A robot arm stands on a vehicle whose plastic shell must not carry it. This part fills the shell's opening and passes the arm's load to the steel plate below.

- Steel plate: its top is 3 mm below the deck's surface, with an 80 mm cable hole in the middle.
- Shell: a round opening of 280 mm about the same centre, flush with the deck's surface.
- Arm's foot: 174 mm across, hollow inside 100 mm, standing at deck level. Eight M6 screws on a 152 mm circle, the first at 22.5°, go through into the plate. So do two 6 mm dowels, 65 mm to each side of the centre, which do the locating.
- Load: the screws' clamping force, plus 242 N m of tilting.
- Seen from above, wiped often; 120 a year.

Since the foot's screws clamp through this piece, it is a structural spacer as well as a cover. A plastic disc would creep under them; aluminium doesn't. The gap sets the thickness: 3 mm of 5052 sheet, laser-cut flat, with nothing to machine.

The disc is 278 mm across, which leaves 1 mm all round in the shell's opening, so the shell can be fitted without forcing it. The 80 mm hole matches the plate's and lets the cables through. All ten small holes are 6.6 mm. That clears the dowels too, because they must locate the foot to the plate and not to a loose disc.

Paint gives the visible ring its colour. It must not lie under the foot or on the disc's underside, where it would settle and cost the screws preload. At 9 kN, with 12 mm clamped (the foot's 9 mm rim and this disc), an M6 screw stretches by only 0.03 to 0.04 mm, so 40 µm of paint on each face could cost it most of that. Before painting, the top is therefore masked to 174 mm across about the centre, and the underside stays bare.

The part in build123d (millimetres):

```python
"""Deck disc. z = 0 is its underside, on the steel plate; the deck's surface is at z = 3."""

import math
from build123d import *

CLEAR = {2.5: 2.9, 3: 3.4, 4: 4.5, 5: 5.5, 6: 6.6, 8: 9, 10: 11}
EIGHT_ANGLES = [22.5 + 45 * k for k in range(8)]
FOOT_PCD = 152
FOOT_ROOM = 100
FOOT_ANGLES = EIGHT_ANGLES
FOOT_DOWELS = [(0, -65), (0, 65)]
DISC_D = 278
DISC_T = 3


def polar(diameter, angles):
    return [(diameter / 2 * math.cos(math.radians(a)), diameter / 2 * math.sin(math.radians(a))) for a in angles]


with BuildPart() as part:
    with BuildSketch():
        Circle(DISC_D / 2)
        Circle(FOOT_ROOM / 2 - 10, mode=Mode.SUBTRACT)
        with Locations(*polar(FOOT_PCD, FOOT_ANGLES), *FOOT_DOWELS):
            Circle(CLEAR[6] / 2, mode=Mode.SUBTRACT)
    extrude(amount=DISC_T)

result = part.part
```
